What touches the floor under each leg of a 6 kg walking robot? That is the part to design, six a year plus whatever wears out.

- It goes on the end of a smooth 6 mm aluminium rod with a 0.5 mm chamfer. The rod's end must stand 10 mm above the ground, and the lowest 20 mm of the rod is free for the part. The rod can turn in its guide while the leg swings over a standing foot.
- The leg leans up to 10° outward and 13° inward in its own plane while it stands. The ground contact should hardly shift as it does.
- Load: 28 N in normal walking, 145 N if a drive stalls against the floor, and 28 N sideways.
- It must grip dry, sealed concrete and not mark it.
- An apprentice should be able to change it by hand.

Grip and soft contact ask for rubber, and for six pieces a mould is out of the question. I cut the outline from 10 mm sheet, 16 mm wide and 30 mm high, and drill it for the rod.

The lower end is a ball of 8 mm radius. At 13° the contact only rolls about 1.8 mm along it, whichever way the tip has turned, and never reaches an edge. A flat end would stand on its corner.

A half circle cut through the sheet would not be enough, because the rod turns. After a quarter turn a leaning leg would stand on the edge of the 10 mm thickness, 5 mm off the middle. So I push the drilled blank onto a 6 mm rod, and spin it against a sanding belt. The ball takes 1.8 mm off the bottom at each face of the sheet. The narrow sides above it are ground to the same 8 mm radius, so that no step is left.

The hole is 5.6 mm for the 6 mm rod and 20 mm deep. The stretched rubber grips over that whole length, so the tip pushes on and pulls off by hand, without glue. There are 10 mm of rubber under the rod's end, and 2.2 mm on each side of the hole where the sheet is thinnest. Whether a given rubber marks the floor is to be tried on a sample.

The part in build123d (millimetres):

```python
"""Tip. The origin is the middle of the ball, 8 mm above the ground; z points up the rod."""

from build123d import *

ROD_IN_TIP = 20
TIP_W, TIP_T, TIP_H, TIP_EDGE = 16, 10, 30, 2  # the edge stays under (TIP_W - TIP_T) / 2, so that the flat top reaches both faces
TIP_HOLE = 5.6


def tip_plan():
    """Half the outline, to be turned about the rod's axis."""
    with BuildSketch() as plan:
        Rectangle(TIP_W, TIP_H - TIP_W / 2, align=(Align.CENTER, Align.MIN))
        fillet(plan.vertices().group_by(Axis.Y)[-1], TIP_EDGE)
        Circle(TIP_W / 2)
        Rectangle(TIP_W, 2 * TIP_H, align=(Align.MAX, Align.CENTER), mode=Mode.SUBTRACT)
    return plan.sketch


plan = tip_plan()
with BuildPart() as tip:
    revolve((Plane.XZ * plan).faces(), axis=Axis.Z)  # the ball, and the narrow sides above it
    Box(2 * TIP_W, TIP_T, 2 * TIP_H, mode=Mode.INTERSECT)  # the faces of the sheet
    with Locations((0, 0, TIP_H - TIP_W / 2)):
        Hole(TIP_HOLE / 2, ROD_IN_TIP)

result = tip.part
```
